This arm carries one rotor of a folding quadcopter. Datum: hinge axis x = 0, x outward, z up from the underside. Seen from above it folds 110° clockwise.

- Body: a 7.55 mm ring bore above z = 10.95; a 4.8 mm post up to z = 4, on which the cover's 6.9 mm socket turns inside the root; walls stop both flanks 5.7 from the centre line.
- Detent: a sprung nose, tip radius 0.6, rests 5 from the axis at z 3 to 9.5, at 121° anticlockwise from the open arm.
- Rotor at x = 96: two 1.5 x 4 x 2 bearings; a 16.6 mm gear above z = 12.7.
- Motor: 8.5 x 20, upright, 9.48 inboard, top at z = 11.
- Cover below: screw holes at x = 14, 44, 71, and x = 96, y ±6.5.
- Gear cap above: six 2.4 mm tabs rest in the rim round the gear at z = 14.6, at ±30°, ±80° and ±125° from the x axis; one screw at x = 80.4.
- Lamp board, 9 x 8 x 1, upright at x = 100.3, shining outward through a window in the end wall, 4.3 high and 46° to each side.
- Leads leave through the hinge with a 5.6 x 3.2 plug.

Lift is 0.75 N and rotor torque up to 11 mN m, outdoors, with hard landings. We need 50,000 a year.

So many seats in one light piece point to a moulding. I use ABS with 1.2 mm walls, open downwards, so that the core forms the inside; zigzag 1 mm ribs stiffen the beam.

The hinge end has a 7.4 mm journal, 2.9 high, with a 4.8 mm bore. A 3.5 mm slot through its side lets the plug pass. The root wall is 0.9 mm thicker than the rest, because two detent grooves 110° apart are cut into it. About 0.9 mm remains behind them, and 0.6 mm at the underside, where the open arm's groove flares to lead the nose in.

At the rotor a tower holds the bearings 8.8 mm between centres, in bores 0.04 under size for a light press. The motor goes up from below between four crush ribs that stand 0.1 mm into it, which takes up moulding tolerance. Curved slots over its shoulder let air out. The 8.6 mm seat alone would choke them, because it leaves only 0.05 mm round the motor, or 0.13 mm² below each slot. Two grooves, 2 mm wide and up to 0.6 deep, therefore run from the seat's mouth up into the slots, clear of the crush ribs, and widen each way out to about 0.7 mm². They follow the arm's side walls, which keep their 1.2 mm, so the core still draws downwards.

Bosses for self-tapping screws match the cover's five holes. The end wall is notched for the lamp, and slotted ribs hold its board.

The model, in CadQuery:

```python
"""Front left arm."""

import math
import cadquery as cq

ARM_L, ARM_SWEEP = 96, 29  # hinge to rotor; angle from the lateral line
FRONT_FOLD = 110  # how far the arm folds, in degrees
THIN = 1.2
RIB = 1.0
SHELL_RIB = 1.15
DRAFT, ROUND_DRAFT = 0.6, 1
PLAY = 0.1
PIVOT_PLAY = 0.15
RUN = 0.2
CRUSH, CRUSH_RIB_R = 0.1, 0.4  # how far a crush rib stands into what is pressed in, and its radius
PILOT_D = 1.35
PILOT_DEPTH = 4.6
BOSS_D, CUP_D = 3.8, 5.9
ARM_H = 10.8
ARM_W = 11.4
ROOT_L, ROOT_THICKER = (9.5, 12), 0.9
RIDGE_LOW, RIDGE_HIGH, STEP_X, STEP_LEAN = 11, 14.7, (12, 37), 15
JOURNAL_D = 7.4
JOURNAL_H = 2.9
JOURNAL_BORE = 4.8
JOURNAL_LEAD = 0.5
PLUG_WAY = (3.5, 4.3)  # width and reach of the slot that lets a motor's plug through the journal
ARM_SCREWS = [(14, 5), (44, 7), (71, 7)]  # x, and z where boss and cover meet
ARM_RIBS_X = (19, 26, 33, 40, 48, 55, 62, 68)
POD_R, POD_H, DECK_Z = 9.9, 15.5, 12.2
WELL_R = 8.65
TOWER_D, TOWER_FOOT = 6.5, 1.4
LEG_SCREW_Y = 6.5
LEG_SCREW_Z = 2.7
LEAD_D = 0.8
LEAD_Z = 3.9
LEAD_PINCH = 0.05
LAMP_ANGLE, LAMP_H, LAMP_PROUD = 46, 4.3, 0.4
GUARD_PANEL_TOP, GUARD_RIB_TOP = 9, 14
LAMP_BOARD = (9, 8, 1.0)
LAMP_BOARD_X = 100.3
DETENT_SEAT = 5
DETENT_Z = 3
DETENT_PRELOAD = 0.55
DETENT_TIP_R = 0.6
DETENT_DRIFT, GROOVE_FLOOR, GROOVE_LEAD = 0.5, 4.4, 0.7  # the nose drifts sideways by half of what it is bent
RAMP_PULLING, RAMP_PUSHING = 62, 28  # of a flank that pulls on the leaf, and of one that pushes on it
FRONT_DETENT_TURN = 30
MODULE = 0.3
GEAR_TEETH = 54
PINION_TEETH = 9
MESH_ROOM = 0.03
CENTRES = MODULE * (GEAR_TEETH + PINION_TEETH) / 2 + MESH_ROOM
MOTOR_X = ARM_L - CENTRES
MOTOR_D = 8.5
MOTOR_TOP, MOTOR_SEAT_Z = DECK_Z - THIN, 5
MOTOR_VENT = (118, 17, 3.9, 4.9)  # angle, half its span, radii
AIR_GROOVE = [(-0.5, 4.25), (-2.6, 4.25, 0.3), (-2.6, 3.3)]  # from the motor's axis: between its seat and the side wall, clear of the crush ribs
BEARING, BEARING_GRIP = (1.5, 4, 2), 0.04  # 681X: bore, outside, width
CAP_TABS, CAP_TAB_W, CAP_TAB_Z = (30, 80, 125, -30, -80, -125), 2.4, 14.6
LOBE_R = 3.7
LOBE_HOLE_D = 4.8
CAP_SCREW_X = -15.6
EAR_R = 2.2


def tan(degrees):
    return math.tan(math.radians(degrees))


def turned(point, degrees):
    c, s = math.cos(math.radians(degrees)), math.sin(math.radians(degrees))
    return (point[0] * c - point[1] * s, point[0] * s + point[1] * c, *point[2:])


def oblong(x, y, length, width, radius=0):
    return [(x + i * length / 2, y + j * width / 2, radius) for i, j in ((-1, -1), (1, -1), (1, 1), (-1, 1))]


def strip(a, b, width, radius=0):
    """The corners of a bar from a to b."""
    bar = oblong(math.dist(a, b) / 2, 0, math.dist(a, b), width, radius)
    return [(a[0] + x, a[1] + y, r) for x, y, r in (turned(c, math.degrees(math.atan2(b[1] - a[1], b[0] - a[0]))) for c in bar)]


def sketch(corners, z=0.0, inset=0.0):
    """A level outline through corners (x, y, radius), drawn in all round by inset."""
    if sum(a[0] * b[1] - a[1] * b[0] for a, b in zip(corners, corners[1:] + corners[:1])) < 0:
        corners = corners[::-1]
    points, bends = [cq.Vector(c[0], c[1], 0) for c in corners], []
    for k, corner in enumerate(corners):
        a, b = (points[k] - points[k - 1]).normalized(), (points[(k + 1) % len(points)] - points[k]).normalized()
        half = math.atan2(a.cross(b).z, a.dot(b)) / 2
        inward, sign = cq.Vector(0, 0, 1).cross(a + b).normalized(), math.copysign(1, half)
        point = points[k] + inward * (inset / math.cos(half))
        radius = max(corner[2] - inset * sign, 0.3) if corner[2:] and corner[2] else 0
        reach = radius * math.tan(abs(half))
        bends.append((point - a * reach, point + inward * (sign * radius * (1 / math.cos(half) - 1)), point + b * reach, radius))
    path = cq.Workplane("XY", origin=(0, 0, z)).moveTo(bends[0][0].x, bends[0][0].y)
    for (start, middle, end, radius), after in zip(bends, bends[1:] + bends[:1]):
        if radius:
            path = path.threePointArc(middle, end)
        if (after[0] - end).Length > 1e-6:
            path = path.lineTo(after[0].x, after[0].y)
    return path.close()


def ruled(first, last):
    """A solid with straight flanks between two outlines."""
    return cq.Solid.makeLoft([first.val(), last.val()], True)


def drafted(corners, tip, root, inset=0.0, lean=DRAFT):
    """A pad, rib or pocket that has its outline at the height tip and widens toward root."""
    return ruled(sketch(corners, tip, inset), sketch(corners, root, inset - abs(root - tip) * tan(lean)))


def boss(at, tip, root, d, lean=DRAFT):
    """A round boss or bore that is d across at the height tip and widens toward root."""
    height = abs(root - tip)
    way = cq.Vector(0, 0, 1 if root > tip else -1)
    return cq.Solid.makeCone(d / 2, d / 2 + height * tan(lean), height, cq.Vector(at[0], at[1], tip), way)


def pilot(at, mouth, bottom):
    """A tapered hole for a self-tapping screw."""
    return boss(at, bottom, mouth, PILOT_D - abs(mouth - bottom) * tan(ROUND_DRAFT), ROUND_DRAFT)


def lathed(profile, at=(0, 0)):
    """A profile of (radius, z), revolved about an upright axis."""
    return cq.Workplane("XZ", origin=(at[0], at[1], 0)).polyline(profile).close().revolve(360, (0, 0, 0), (0, 1, 0))


def beam(wall=0.0):
    """The arm's outline; its root is thicker inside, for the detent's grooves and the stop."""
    half = ARM_W / 2
    if not wall:
        return [(-half, -half, half), (ARM_L, -half), (ARM_L, half), (-half, half, half)]
    neck = half - ROOT_THICKER
    return [(-neck, -neck, neck), (ROOT_L[0], -neck), (ROOT_L[1], -half), (ARM_L, -half), (ARM_L, half), (ROOT_L[1], half), (ROOT_L[0], neck), (-neck, neck, neck)]


def arm_form(wall=0.0):
    """An arm's outside, or with wall the room in it."""
    half, foot = ARM_W / 2, -wall
    slope = (RIDGE_HIGH - RIDGE_LOW) / ARM_W
    form = cq.Workplane(obj=drafted(beam(wall), POD_H, foot, wall + POD_H * tan(ROUND_DRAFT), ROUND_DRAFT))
    ridge = [(y, RIDGE_LOW + (y + half) * slope - 1.05 * wall) for y in (-8, 8)]
    form = form.cut(cq.Workplane("YZ", origin=(-10, 0, 0)).polyline([*ridge, (8, 20), (-8, 20)]).close().extrude(ARM_L + 20))
    step = [(STEP_X[0] + (STEP_X[1] - STEP_X[0]) * (y + half) / ARM_W + 2 * wall, y) for y in (-8, 8)]
    form = form.cut(drafted([(-12, -8), *step, (-12, 8)], ARM_H - wall, POD_H + 1, lean=STEP_LEAN))
    top = DECK_Z - wall if wall else POD_H
    if wall:
        form = form.cut(cq.Workplane("XY", origin=(ARM_L - 8, 0, top)).rect(24, 16).extrude(6))
    return form.union(boss((ARM_L, 0), top, foot, 2 * (POD_R - wall - top * tan(ROUND_DRAFT)), ROUND_DRAFT))


def lobe(grow=0.0):
    """The gear cap's outline round the pinion and the screw, from the rotor's axis."""
    half = [(CAP_SCREW_X - EAR_R - grow, 0.8 * EAR_R + grow, EAR_R - 0.1), (-CENTRES - 1, LOBE_R + grow, 6), (-6, LOBE_R + grow)]
    return [*half, *[(c[0], -c[1], *c[2:]) for c in half[::-1]]]


def sector(angle, r0, r1, z, x, middle=0):
    """A piece of a ring that spans angle to each side of the direction middle."""
    at = lambda r, a: turned((r, 0), middle + a)
    return (
        cq.Workplane("XY", origin=(x, 0, z))
        .moveTo(*at(r1, -angle))
        .threePointArc(at(r1, 0), at(r1, angle))
        .lineTo(*at(r0, angle))
        .threePointArc(at(r0, 0), at(r0, -angle))
        .close()
    )


def motor_vents():
    """Two curved slots over the motor's shoulder."""
    angle, half, r0, r1 = MOTOR_VENT
    slots = cq.Workplane("XY")
    for side in (1, -1):
        slots = slots.union(ruled(sector(half, r0, r1, MOTOR_TOP + 0.05, MOTOR_X, side * angle),
                                  sector(half + 1, r0 - 0.06, r1 + 0.06, POD_H, MOTOR_X, side * angle)))
        slots = slots.union(sector(half - 2, r0, MOTOR_D / 2, MOTOR_TOP - 0.1, MOTOR_X, side * angle).extrude(0.3))
    return slots


def lamp_notch():
    return ruled(sector(LAMP_ANGLE + 1.5, 7.9, 12, -1, ARM_L), sector(LAMP_ANGLE + 0.5, 8, 11.9, LAMP_H + PLAY, ARM_L))


def groove(folded, grow=0.0):
    """The bent nose rests clear of the floor, on the flank that it must climb, and so presses the arm against its stop."""
    pushing = not folded
    ramp = math.radians(RAMP_PUSHING if pushing else RAMP_PULLING)
    drift = DETENT_DRIFT * DETENT_PRELOAD * (1 if pushing else -1)
    touch = DETENT_SEAT + DETENT_TIP_R * (1 - math.cos(ramp))
    flank = lambda r: drift + DETENT_TIP_R * math.sin(ramp) + (r - touch) / math.tan(ramp) + grow / math.sin(ramp)
    floor, rim = GROOVE_FLOOR - grow / 4, ARM_W / 2 + RUN + grow / 4
    corners = [(floor, flank(floor)), (rim, flank(rim)), (rim, -1.8 - grow / 4), (floor, -1.2 - grow / 4)]
    angle = 180 + ARM_SWEEP + FRONT_DETENT_TURN - FRONT_FOLD * folded
    return [turned((r, aside if folded else -aside), angle) for r, aside in corners]


def groove_mouth():
    """Eases the nose back as the arm is set on its post."""
    return ruled(sketch(groove(False, GROOVE_LEAD), -0.1), sketch(groove(False), DETENT_Z - 0.4, 0.02))


def plug_way():
    return strip((0, 0), (PLUG_WAY[1], 0), PLUG_WAY[0], 0.4)


def crush_ribs(at, d, mouth, bottom):
    """Four ribs with a lead-in, in the seat of a part that is d across."""
    way, taper = math.copysign(1, bottom - mouth), abs(bottom - mouth) * tan(ROUND_DRAFT) / 2
    ribs = cq.Workplane("XY")
    for k in range(4):
        x, y = turned((d / 2 - CRUSH + CRUSH_RIB_R, 0), 45 + 90 * k)
        ribs = ribs.union(lathed([(0, mouth), (0.1, mouth), (CRUSH_RIB_R - taper, mouth + 0.6 * way), (CRUSH_RIB_R + taper, bottom + 0.1 * way), (0, bottom + 0.1 * way)], (at[0] + x, at[1] + y)))
    return ribs


def fittings():
    """Bosses, ribs, motor seat and bearing tower."""
    inside = cq.Workplane("XY")
    for x, z in ARM_SCREWS:
        inside = inside.union(boss((x, 0), z, POD_H, BOSS_D, ROUND_DRAFT))
    inside = (
        inside.union(boss(cap_screw, 6.6, POD_H, BOSS_D + 0.4, ROUND_DRAFT))
        .union(boss(motor, MOTOR_SEAT_Z, POD_H, MOTOR_D + 2 * THIN + 0.4, ROUND_DRAFT))
        .union(boss(rotor, TOWER_FOOT, POD_H, TOWER_D - 0.1, ROUND_DRAFT))
        .union(drafted(strip(motor, rotor, 3.4), MOTOR_SEAT_Z + 0.5, POD_H))
    )
    for side in (1, -1):  # webs that brace the tower, and jaws that clamp the leads against the cover
        inside = inside.union(drafted(strip((ARM_L, side * 2.9), (ARM_L, side * 11), SHELL_RIB), LEG_SCREW_Z + 0.3, POD_H))
        jaw = strip((ARM_SCREWS[1][0], side * (CUP_D / 2 + RUN)), (ARM_SCREWS[1][0], side * 6), THIN)
        inside = inside.union(drafted(jaw, LEAD_Z + LEAD_D * 1.5 - LEAD_PINCH, POD_H))
    for k, (x0, x1) in enumerate(zip(ARM_RIBS_X, ARM_RIBS_X[1:])):
        if not x0 < ARM_SCREWS[1][0] < x1:
            inside = inside.union(drafted(strip((x0, 5.6 * (-1) ** k), (x1, -5.6 * (-1) ** k), RIB), 6.5, POD_H))
    for side in (1, -1):
        inside = inside.union(drafted(strip((ARM_L, side * (LEG_SCREW_Y - BOSS_D / 2)), (ARM_L, side * 12), BOSS_D, 1.85), LEG_SCREW_Z, POD_H, lean=ROUND_DRAFT))
        inside = inside.union(drafted(oblong(LAMP_BOARD_X + LAMP_BOARD[2] / 2, side * (LAMP_BOARD[0] / 2 + 0.25), LAMP_BOARD[2] + 2.4, 2.1), LAMP_H + 0.6, POD_H))
    return inside.intersect(arm_form(THIN / 2))


rotor, motor, cap_screw = (ARM_L, 0), (MOTOR_X, 0), (ARM_L + CAP_SCREW_X, 0)

proud = POD_R + LAMP_PROUD - 0.1
shell = (
    arm_form()
    .union(ruled(sector(LAMP_ANGLE, 9, proud, LAMP_H - 1, ARM_L), sector(LAMP_ANGLE - 0.6, 9.1, proud - 0.1, GUARD_PANEL_TOP, ARM_L)))
    .union(drafted(oblong(ARM_L + POD_R - 0.3, 0, 0.7, 3.2), GUARD_RIB_TOP, GUARD_PANEL_TOP - 1))
    .cut(arm_form(THIN))
    .union(fittings())
    .union(boss(motor, DECK_Z, MOTOR_TOP - 1.5, MOTOR_D + 2 * THIN - 0.2))
)

r = JOURNAL_D / 2
shell = (
    shell.union(lathed([(0, ARM_H - 0.5), (r, ARM_H - 0.5), (r, ARM_H + JOURNAL_H - JOURNAL_LEAD), (r - JOURNAL_LEAD, ARM_H + JOURNAL_H), (0, ARM_H + JOURNAL_H)]))
    .cut(boss((0, 0), ARM_H + JOURNAL_H, ARM_H - 2, JOURNAL_BORE))
    .cut(drafted(plug_way(), ARM_H + JOURNAL_H + 0.1, ARM_H - 2))
)
for folded in (False, True):
    shell = shell.cut(drafted(groove(folded), DETENT_Z - 0.5, ARM_H + 0.5, 0.04))
shell = shell.cut(groove_mouth())
for x, z in ARM_SCREWS:
    shell = shell.cut(pilot((x, 0), z, z + PILOT_DEPTH))

# gear well, and the cap's seat, notches and screw
cap_seat = cq.Workplane(obj=drafted([(ARM_L + c[0], *c[1:]) for c in lobe(PLAY)], DECK_Z, POD_H + 1)).cut(
    boss(rotor, POD_H + 2, DECK_Z - 1, 2 * POD_R - 0.7, ROUND_DRAFT)
)
shell = (
    shell.cut(boss(rotor, DECK_Z, POD_H + 1, 2 * WELL_R - 0.12, ROUND_DRAFT))
    .cut(cap_seat)
    .cut(boss(motor, DECK_Z, POD_H + 1, LOBE_HOLE_D))
    .cut(cq.Workplane("XY", origin=(MOTOR_X, 0, MOTOR_TOP - 1)).circle((LOBE_HOLE_D - 0.6) / 2).extrude(DECK_Z + 0.5 - (MOTOR_TOP - 1)))
    .cut(motor_vents())
)
for angle in CAP_TABS:
    shell = shell.cut(
        cq.Workplane("XY", origin=(ARM_L, 0, CAP_TAB_Z))
        .transformed(rotate=(0, 0, angle))
        .center(POD_R - 0.5, 0)
        .box(2.4, CAP_TAB_W + PLAY, 2, centered=(True, True, False))
    )
shell = shell.cut(pilot(cap_screw, DECK_Z, DECK_Z - PILOT_DEPTH))

# seat for an 8520 motor, and for two 681X bearings
r, low, high = (BEARING[1] - BEARING_GRIP) / 2, TOWER_FOOT + BEARING[2], DECK_Z - BEARING[2]
shell = (
    shell.cut(boss(motor, MOTOR_TOP, MOTOR_SEAT_Z - 0.1, MOTOR_D + PLAY, ROUND_DRAFT))
    .cut(lathed([(0, TOWER_FOOT), (r + 0.25, TOWER_FOOT), (r, TOWER_FOOT + 0.3), (r, low), (r - 0.35, low), (r - 0.45, high), (r, high),
                 (r, DECK_Z - 0.3), (r + 0.25, DECK_Z), (0, DECK_Z)], rotor))
    .union(crush_ribs(motor, MOTOR_D, MOTOR_SEAT_Z + 0.1, MOTOR_TOP))
)
for side in (1, -1):  # grooves that let air past the motor, up into the slots
    shell = shell.cut(drafted([(MOTOR_X + c[0], side * c[1], *c[2:]) for c in AIR_GROOVE], MOTOR_TOP + 0.1, MOTOR_SEAT_Z - 0.1, lean=ROUND_DRAFT))

shell = shell.cut(lamp_notch()).cut(
    drafted(oblong(LAMP_BOARD_X + LAMP_BOARD[2] / 2, 0, LAMP_BOARD[2] + PIVOT_PLAY, LAMP_BOARD[0] + RUN), THIN + LAMP_BOARD[1] + 0.3, LAMP_H + 0.3)
)
for side in (1, -1):
    shell = shell.cut(pilot((ARM_L, side * LEG_SCREW_Y), LEG_SCREW_Z, LEG_SCREW_Z + PILOT_DEPTH + 2))

result = shell.mirror("XZ")
```
